- Rear closure of a small sealed camera housing that tilts; it also carries two tubes.
- Datum: axis of the housing's rear bore, and its rear face.
- Housing: 26 mm bore; face 30 mm wide with a round top of 15 mm radius and a flat underside 18 mm below the axis; M2 threads 12 mm either side, 11 below.
- Tubes, pressed in from behind, with 5 mm passages to the inside: one with a 10 mm spigot at 7 mm to one side, 4.5 up; one of 8 mm at 7.5 to the other side, 4 up. Both spigots are 6 mm long.
- The tilt axis lies 40 mm ahead and 9.5 below. The rear swings down by 35°, over a gear whose top is 35 mm below the tilt axis. Keep 3 mm off it.
- Dripping water; opened for service.
- 4 a year.

A plug with an O-ring seals and can be opened again. I mill plate and plug from one piece of 304, so there is no joint between them. That leaves the one that opens and the press fits of the two tubes. A press fit that is scored as it goes together can leak, so the tubes go in with retaining compound all round their spigots.

The plug is 25.95 mm across and 5 mm long. Its groove, 23.6 mm across and 2 mm wide, leaves 1.2 mm for a 1.5 mm ring: 20% squeeze. Two M2 screws, with heads sunk 4 mm, hold the plate.

The plate is 7.5 mm thick because of the tubes. The larger seat reaches 13.3 mm from the axis, beyond the plug's own edge, so it must end before the groove. Both seats are 6.5 mm deep, which leaves a 1 mm floor in the plate, and only the 5 mm passages go on through the plug.

At 35° a square lower corner would pass the gear with 0.8 mm. A 7 x 7 mm bevel there raises that to 4.8 mm. The outline stands 0.3 mm over the housing at the sides and top.

The model, in CadQuery:

```python
"""Camera back.

The axis of the housing's bore lies at x = 0, z = 66, and the housing's rear face at y = 43.5; y runs to the rear and z up.
"""

import cadquery as cq

CLEARANCE = {1.6: 1.8, 2: 2.4, 2.5: 2.9, 3: 3.4, 4: 4.5}  # ISO 273
COUNTERBORE = {2: 4.2, 2.5: 5, 3: 6, 4: 8}
LEAD_IN = 0.3
BODY_HALF = 15
BODY_LOW = 48
ARCH_Z = 66
BODY_REAR = 43.5
BACK_REAR = 51
CHAMBER_D = 26
BACK_SCREWS, BACK_RING = [(-12, 55), (12, 55)], 2.5
BARREL = (7, 70.5)
OUTLET = (-7.5, 70)

BACK_SUNK = 4
BACK_SPIGOT, BACK_SEAT, BACK_BEVEL, BACK_GROOVE = 5, 6.5, 7, (CHAMBER_D - 2.4, 2)

# drawn in (x, z) on the rear face, positive depths run forward into the part
rear = cq.Plane(origin=(0, BACK_REAR, 0), xDir=(1, 0, 0), normal=(0, -1, 0))
half = BODY_HALF + 0.3

back = (
    cq.Workplane(rear)
    .moveTo(-half, ARCH_Z)
    .threePointArc((0, ARCH_Z + half), (half, ARCH_Z))
    .lineTo(half, BODY_LOW)
    .lineTo(-half, BODY_LOW)
    .close()
    .extrude(BACK_REAR - BODY_REAR)
    .edges("|Y and <Z")
    .fillet(1)
)

# clears the gear below when the camera looks up
bevel = (
    cq.Workplane("YZ")
    .polyline([(BACK_REAR - BACK_BEVEL, BODY_LOW), (BACK_REAR, BODY_LOW), (BACK_REAR, BODY_LOW + BACK_BEVEL)])
    .close()
    .extrude(BODY_HALF + 1, both=True)
)
back = back.cut(bevel)

r, (root, wide) = (CHAMBER_D - 0.05) / 2, BACK_GROOVE
plug = (
    cq.Workplane("XY", origin=(0, BODY_REAR, ARCH_Z))
    .polyline([
        (0, 0), (r, 0),
        (r, -BACK_RING + wide / 2), (root / 2, -BACK_RING + wide / 2),
        (root / 2, -BACK_RING - wide / 2), (r, -BACK_RING - wide / 2),
        (r, -BACK_SPIGOT + 0.5), (r - 0.5, -BACK_SPIGOT), (0, -BACK_SPIGOT),
    ])
    .close()
    .revolve(360, (0, 0), (0, 1))
)
back = back.union(plug)

screws = cq.Workplane(rear).pushPoints(BACK_SCREWS)
back = back.cut(screws.circle(COUNTERBORE[2] / 2).extrude(BACK_SUNK))
back = back.cut(screws.circle(CLEARANCE[2] / 2).extrude(BACK_REAR - BODY_REAR))

for (x, z), d in ((BARREL, 10), (OUTLET, 8)):
    # reamed or bored, with a lead-in
    seat = cq.Workplane(rear).center(x, z).circle(d / 2).extrude(BACK_SEAT)
    back = (
        back.cut(seat)
        .edges(cq.selectors.NearestToPointSelector((x, BACK_REAR, z)))
        .chamfer(LEAD_IN)
    )
    bore = cq.Workplane(rear).center(x, z).circle(5 / 2).extrude(BACK_REAR - BODY_REAR + BACK_SPIGOT)
    back = back.cut(bore)

result = back
```
